In a walking trainer a gearmotor turns a shaft at 15 rpm, and a pin beside it drives the rods of one leg. This part joins shaft and pin.

Datum: the shaft's axis, y toward the pin.

- Shaft end 25.03 mm in diameter, at y = 0. Pin end 20.03 mm, at y = 33, parallel to it. Both are alloy steel and must never work loose.
- The motor can give 120 N m. The rods load the pin with up to 8.7 kN, and bend it with 90 N m where it leaves this part.
- An 8 mm inductive sensor, centred 52 mm from the shaft on the pin's side, must see steel once a turn, 1.2 mm from the part's face.
- Opposite the pin, another moving part passes 27 mm from the shaft's axis.
- Up to 25 mm of thickness is free.
- 400 a year, for about a million turns each a year.

Shaft, web and pin in one forging would need a die, which 400 a year don't repay. I cut a plain web from 20 mm S355 plate by laser and ream its two bores to 25 and 20 mm. Shaft and pin are pressed in with 0.03 mm of interference and then welded, so neither can creep. S355 takes that weld well; the alloy steel of shaft and pin must be preheated for it.

The web is two rounds joined by tangents: radius 22 at the shaft, which clears the part passing at 27, and 17 at the pin. The pin's load sets the thickness. The web bends about its own middle, so half its thickness adds to the lever: 90 N m and 8.7 kN × 10 mm make 177 N m. Across the pin's bore only two walls of 7 mm are left: 933 mm³ at 20 mm thick, so 190 MPa, and 31 more if the load pulls straight along the web. Plate this thick yields at 345, so 221 MPa doesn't bend it for good. At 10 mm it would be 635 MPa, and the steel would yield.

As drawn, though, the web won't last. The load comes and goes once a turn, and a welded joint stands a swing of only about 100 MPa for a million turns. At 221 it can crack within the first year. So web, shaft and pin must be milled and turned from one bar of quenched and tempered 42CrMo4, which needs no die, with a 1 mm fillet at the pin's root. Without the bore the web has 2267 mm³ there, and bending and pull come to 91 MPa. The pin's root is then the worst place: 90 N m on 20 mm make 115 MPa, where this steel, fillet counted, stands about 200 either way. That crank too must be run under full load before the series is made.

The outline runs on past the pin to a small nose, 6 mm in radius at y = 51. That is the sensor's target, and costs no extra piece.

The part in CadQuery (millimetres):

```python
"""Crank. The web; origin on the shaft, the pin along y. Shaft and pin are pressed in and welded."""

import math
import cadquery as cq

LINK_BUSH_BORE = 20  # ISO 3547, flanged


def polar(length, degrees):
    return length * math.cos(math.radians(degrees)), length * math.sin(math.radians(degrees))


THROW = 33
CRANK_T, CRANK_HUB, CRANK_TIP, NOSE_AT, NOSE_R = 20, 22, 17, 51, 6  # the home sensor sees the nose when the leg stands straight
SHAFT_D = 25


def rim(disc, degrees):
    """The point on the disc's edge in that direction."""
    y, r = disc
    a, b = polar(r, degrees)
    return y + a, b


def lean(disc, following):
    """The direction in which the common tangent touches both discs."""
    (near, wide), (far, narrow) = disc, following
    return math.degrees(math.acos((wide - narrow) / (far - near)))


discs = [(0, CRANK_HUB), (THROW, CRANK_TIP), (NOSE_AT, NOSE_R)]
hub, tip, nose = discs
first, second = lean(hub, tip), lean(tip, nose)
middle = (first + second) / 2

crank = (
    cq.Workplane("YZ")
    .moveTo(*rim(hub, -first))
    .lineTo(*rim(tip, -first))
    .threePointArc(rim(tip, -middle), rim(tip, -second))
    .lineTo(*rim(nose, -second))
    .threePointArc(rim(nose, 0), rim(nose, second))
    .lineTo(*rim(tip, second))
    .threePointArc(rim(tip, middle), rim(tip, first))
    .lineTo(*rim(hub, first))
    .threePointArc(rim(hub, 180), rim(hub, -first))
    .close()
    .moveTo(0, 0)
    .circle(SHAFT_D / 2)
    .moveTo(THROW, 0)
    .circle(LINK_BUSH_BORE / 2)
    .extrude(CRANK_T / 2, both=True)
)

result = crank
```
